This part closes the right end of a sheet-metal cabinet and carries half of a water chamber down to the floor. Take x outward from its outer face, y rearward from the cabinet's middle, and z up from the floor.

- The cabinet is 150 mm deep, runs from z = 7 to 142 and is welded to the inner face.
- A 3 mm saddle plate bears on the outer face, with two M6 bolts at y = ±55, z = 153.5. It brings down 160 N. The nuts must be reachable from outside the cabinet.
- Three lamp cables enter through M16 glands, with lock nuts 22 mm across flats inside. Ballasts fill the space behind y = 35. Panel lips take the front below z = 27 and above z = 122.
- Two M6 anchors hold it to the floor.

The room is damp. Build quantity: 300 a year.

An L of 2 mm 304 sheet, laser-cut and bent once, makes end wall and foot in one piece. The load is small: 160 N on 150 x 2 mm is about 0.5 MPa.

The wall rises to 165 mm, past the saddle bolts. These lie 11.5 mm above the cabinet's top, where their nuts can be reached. The foot turns outward by 25 mm so that its 7 mm anchor holes lie outside the cabinet.

The three 16.3 mm gland holes sit in the free front half, at (-10, 100), (-50, 100) and (-50, 73). Their closest spacing, 27 mm, just clears the lock nuts' 25.4 mm corners. The price is that the front anchor lies under two glands and must be tightened from the side.

The model, in OpenSCAD:

```openscad
// Right bracket.

$fn = 96;

BOX_DEPTH = 150;
BRACKET_T = 2;
BRACKET_H = 165;
FOOT_W = 25;
CORNER_R = 2;
FOOT_HOLE = 7;
FOOT_HOLE_X = 14;
FOOT_HOLE_Y = 55;
SADDLE_BOLTS = [for (y = [-55, 55]) [y, 153.5]];
M6_HOLE = 6.6;
GLANDS = [[-10, 100], [-50, 100], [-50, 73]];
GLAND_HOLE = 16.3;
cable_hole = GLAND_HOLE;
places = GLANDS;

t = BRACKET_T;
eps = 0.01;

function arc(c, r, from, to, n = $fn / 4) =
    [for (i = [0:n]) let (a = from + (to - from) * i / n) c + r * [cos(a), sin(a)]];

module profile() {
    bend = [t, 2 * t];
    polygon(concat(
        [[FOOT_W, 0], [FOOT_W, t]],
        arc(bend, t, 270, 180),
        [[0, BRACKET_H], [-t, BRACKET_H]],
        arc(bend, 2 * t, 180, 270)
    ));
}

// Leaf as wide as the box, with its far corners rounded at y = length
module leaf(length) {
    hull() {
        translate([-BOX_DEPTH / 2, -2 * t])
            square([BOX_DEPTH, 2 * t]);
        for (side = [-1, 1])
            translate([side * (BOX_DEPTH / 2 - CORNER_R), length - CORNER_R])
                circle(r = CORNER_R);
    }
}

module part() {
    intersection() {
        rotate([90, 0, 0])
            linear_extrude(height = BOX_DEPTH + 2 * eps, center = true)
                profile();
        // foot corners
        translate([0, 0, -eps])
            rotate([0, 0, -90])
                linear_extrude(height = BRACKET_H + 2 * eps)
                    leaf(FOOT_W);
        // top corners
        translate([-t - eps, 0, 0])
            rotate([90, 0, 90])
                linear_extrude(height = FOOT_W + t + 2 * eps)
                    leaf(BRACKET_H);
    }
}

module foot_holes() {
    for (y = [-FOOT_HOLE_Y, FOOT_HOLE_Y])
        translate([FOOT_HOLE_X, y, -eps])
            cylinder(d = FOOT_HOLE, h = t + 2 * eps);
}

module wall_holes(points, d) {
    for (p = points)
        translate([-t - eps, p[0], p[1]])
            rotate([0, 90, 0])
                cylinder(d = d, h = t + 2 * eps);
}

difference() {
    part();
    foot_holes();
    wall_holes(SADDLE_BOLTS, M6_HOLE);
    wall_holes(places, cable_hole);
}
```
